- Holds a pool robot's filter mesh (polyester, 0.2 thick) between the dirt tray and the pumps. The owner lifts it out and rinses it.
- Datum: middle of the tray's rebate floor; mm.
- Rebate: 231 x 366.8, 2.5 deep.
- Above, the hood's 1.6 thick skirt presses down all round, with 220.4 x 352.2 inside it.
- Two latch hooks on each long side, 12.5 to 27.5 either way from the middle, reach in to 114.4 from the centre line.
- The sealed unit's flat floor, 108 across, is 33.5 above the datum and can take load. Pumps hang down to 30 above it, from 77 to 134 along the length. From 135 outward, the hollows in the hood for the nozzles come down to 22 above the datum.
- Below, the tray's two inlet flaps swing up into the frame as they open, to 10.4 above the datum, from 89 to 130 along the length.
- Flow 10 m³/h upward; when clogged, 5 kPa upward.
- Chlorinated water; 30,000 a year.

Clogging decides this piece. On a body of 219 x 351 mm, 5 kPa makes 385 N, far too much for a shallow PP frame held only at its edge. Ribs 1.9 thick therefore stand on the cross and rise to 33 mm, half a millimetre under the sealed unit's floor. The frame bows by that much and then leans on it. Along the length the ribs fall away, to pass under the pumps and the hood's nozzle hollows.

The frame is moulded over the cut mesh, so no edge can lift and let dirt by. PP is tough, and rinses clean. Four panes of 96 x 162 mm leave 620 cm² open, and the water crosses at 45 mm/s.

The 2.5 mm flange fills the rebate's depth, and the skirt seals on it. It is notched where the latch hooks pass. The body rises 14.5 mm in all, which adds room for dirt below and lets the inlet flaps open, 1.6 mm under the mesh. Its walls are 2.2 thick, with 5° of draft.

The part in CadQuery (millimetres):

```python
"""Filter frame."""

import math
import cadquery as cq

DRAFT = 1  # usual draft, degrees
SEAM = 62
HOOK_YS = (12.5, 27.5)
HOOK_X = 114.4
FILTER_W, FILTER_L, FILTER_FLANGE, FILTER_TOP, FILTER_BAR = 230.2, 366, 2.5, 74, 2.5
FILTER_BODY_W = 219.2
FILTER_BODY_L = 351
MESH_T = 0.2


def tan(angle):
    return math.tan(math.radians(angle))


def block(w, l, z0, z1, draft=DRAFT, r=0):
    """A block, w by l at z0, that narrows toward z1 (or widens, with a negative draft)."""
    if draft < 0:
        grow = abs(z1 - z0) * tan(-draft)
        return block(w + 2 * grow, l + 2 * grow, z1, z0, -draft, r and r + grow)
    outline = cq.Sketch().rect(w, l)
    if r:
        outline = outline.vertices().fillet(r).reset()
    body = cq.Workplane("XY").placeSketch(outline).extrude(abs(z1 - z0), taper=draft)
    if z1 < z0:
        body = body.rotate((0, 0, 0), (1, 0, 0), 180)
    return body.translate((0, 0, z0))


def mirrored(half):
    """A symmetric outline from its right half, given from the bottom up."""
    return [*half, *((-x, z) for x, z in reversed(half) if x)]


FILTER_H = FILTER_TOP - SEAM + FILTER_FLANGE
MESH_W, MESH_L, MESH_CORNER = FILTER_BODY_W - 11, FILTER_BODY_L - 11, 3
FILTER_RIBS = {90: [(48, 92.5), (72, 85), (130, 80.5), (172, 77)], 0: [(48, 92.5), (101, 77)]}  # bearing: (reach, height over the pool's floor, which is 59.5 below the datum)


def filter_form(t):
    return block(FILTER_BODY_W - 2 * t, FILTER_BODY_L - 2 * t, -t, FILTER_H - t * FILTER_BAR / 2, 5, 6 - t)


def make_filter_mesh():
    return block(MESH_W, MESH_L, 0, MESH_T, 0, MESH_CORNER)


def make_filter_frame():
    pane_w, pane_l = MESH_W / 2 - 8, MESH_L / 2 - 8
    # room for the latches' hooks to pass
    hook_gaps = (
        cq.Workplane("XY")
        .rarray(FILTER_W, sum(HOOK_YS), 2, 2)
        .rect(FILTER_W - 2 * HOOK_X + 0.3, HOOK_YS[1] - HOOK_YS[0] + 3)
        .extrude(FILTER_FLANGE)
    )
    frame = (
        block(FILTER_W, FILTER_L, 0, FILTER_FLANGE, r=1)
        .cut(hook_gaps)
        .union(filter_form(0))
        .cut(filter_form(2))
    )
    pane = block(pane_w, pane_l, FILTER_H - 4, FILTER_H + 1, -DRAFT, 2)
    for x in (-1, 1):
        for y in (-1, 1):
            frame = frame.cut(pane.translate((x * (pane_w + 6) / 2, y * (pane_l + 6) / 2, 0)))
    # ribs on the cross lead the suction's load to the sealed unit's floor
    for turn, edge in FILTER_RIBS.items():
        outline = [(edge[-1][0] + 1, FILTER_H - 1), *((x, z - SEAM + FILTER_FLANGE) for x, z in reversed(edge))]
        rib = (
            cq.Workplane("XZ")
            .polyline(mirrored(outline))
            .close()
            .extrude(2, both=True)
            .intersect(block(FILTER_L, 1.9, FILTER_H - 1, 40, 0.6))
        )
        frame = frame.union(rib.rotate((0, 0, 0), (0, 0, 1), turn))
    return frame.cut(make_filter_mesh().translate((0, 0, FILTER_H - FILTER_BAR)))


result = make_filter_frame()
```
